Links a soldering robot's head to the rails inside its bridge, reaching round a fixed cover. Datum: rail seats and the centre between the rails; u along the travel, v across, w outward.

- Four guide blocks, tops at w 13, centres at u ±29.5, v ±20.5; M3 threads 15 × 20 mm apart.
- Belt anchor: M3 threads at u ±4, v 5, w 13.
- Fixed cover: v ±33, w 23 to 27.5. The bridge's lips start at v ±38.5 and end at w 23.
- Head seat at w 31: M4 threads at u −38, 0 and 38, v ±47; 3 mm pins at u ±29, v 47.
- End pads, 397 mm apart, meet it at w 13 to 21; travel between them is 306 mm.
- Head: 10 kg, centred 60 mm beyond its seat; 60 N drive force.
- 300 a year.

The section is the same all along the travel, so I extrude it in 6063 and saw it to 91 mm, the length that the pads and travel leave.

An 8 mm plate sits on the guide blocks. From its edges two 4 mm fins rise through the slits between cover and lips, with 0.8 mm on the inside and 0.7 outside. Flanges 7 mm thick then turn outward to the head's screws, 1 mm clear of the lips.

The head's moment is 98 N × 60 mm = 5.9 N m. Over the 94 mm between the screw rows that is 63 N, acting 11 mm from the fin: about 700 N mm on 91 × 4² / 6 = 243 mm³, or 3 MPa. The weight also pushes the two fins sideways, which adds 49 × 10 / 243 = 2 MPa. The thickness serves stiffness.

An extruded face isn't flat enough for ball guides, so the block seat and head seat are milled. The heads of the block and anchor screws are sunk 3.2 mm, to pass under the cover. Two pin holes put a replaced head back in line.

CAD program (OpenSCAD, mm):

```openscad
// X carriage.

$fn = 96;
EPS = 0.01;

function both(half, middle = 0) = [middle - half, middle + half];

CLEAR_3 = 3.4;
CLEAR_4 = 4.5;
SPOT_3 = 6.1;
BLOCK_12C = [12, 34.7, 15, 20];
RAIL_V = 20.5;
BLOCK_U = 29.5;
BLOCK_TOP = 13;
CARRIAGE_T = 8;
CARRIAGE_L = 91;
CARRIAGE_TOP = BLOCK_TOP + CARRIAGE_T;
BLOCK_SCREWS = [
    for (u = both(BLOCK_U), v = both(RAIL_V))
        for (a = both(BLOCK_12C[2] / 2), b = both(BLOCK_12C[3] / 2))
            [u + a, v + b]
];
ANCHOR_HOLES = [for (u = both(4)) [u, 5]];
BEAM_HALF = 42;
BEAM_LIP = 23;
BEAM_WALL = 3.5;
SHIELD_HALF = 33;
HEAD_SEAT = 31;
HEAD_SCREW_XS = [-38, 0, 38];
HEAD_SCREW_V = 47;
HEAD_DOWEL = 29;
DOWEL_D = 3;

function symmetric(half) = concat(
    half,
    [for (k = [len(half) - 1 : -1 : 0]) [-half[k][0], half[k][1]]]
);

// Holes down from a level, at points (x, y)
module drill(level, points, d, depth) {
    for (p = points)
        translate([p[0], p[1], level - depth])
            cylinder(d = d, h = depth + EPS);
}

module carriage_holes(top) {
    places = concat(BLOCK_SCREWS, ANCHOR_HOLES);
    drill(top, places, CLEAR_3, CARRIAGE_T + EPS);
    drill(top, places, SPOT_3, 3.2);
}

// Two fins reach round the bridge cover to the head; the seats of the ball blocks and of the head are milled
module x_carriage_section() {
    fin_in = SHIELD_HALF + 0.8;
    fin_out = BEAM_HALF - BEAM_WALL - 0.7;
    flange = HEAD_SCREW_V + 5;
    r = 0.5;    // fillet between fin and flange

    polygon(symmetric(concat(
        [[fin_out, BLOCK_TOP]],
        [for (k = [0 : 24])
            let (a = 180 - 90 * k / 24)
            [fin_out + r + r * cos(a), BEAM_LIP + 1 - r + r * sin(a)]],
        [
            [flange, BEAM_LIP + 1],
            [flange, HEAD_SEAT],
            [fin_in, HEAD_SEAT],
            [fin_in, CARRIAGE_TOP]
        ]
    )));
}

difference() {
    rotate([90, 0, 90])
        linear_extrude(height = CARRIAGE_L, center = true)
            x_carriage_section();
    carriage_holes(CARRIAGE_TOP);
    drill(HEAD_SEAT, [for (x = HEAD_SCREW_XS, y = both(HEAD_SCREW_V)) [x, y]], CLEAR_4, 8);
    drill(HEAD_SEAT, [for (x = both(HEAD_DOWEL)) [x, HEAD_SCREW_V]], DOWEL_D, 8);
}
```
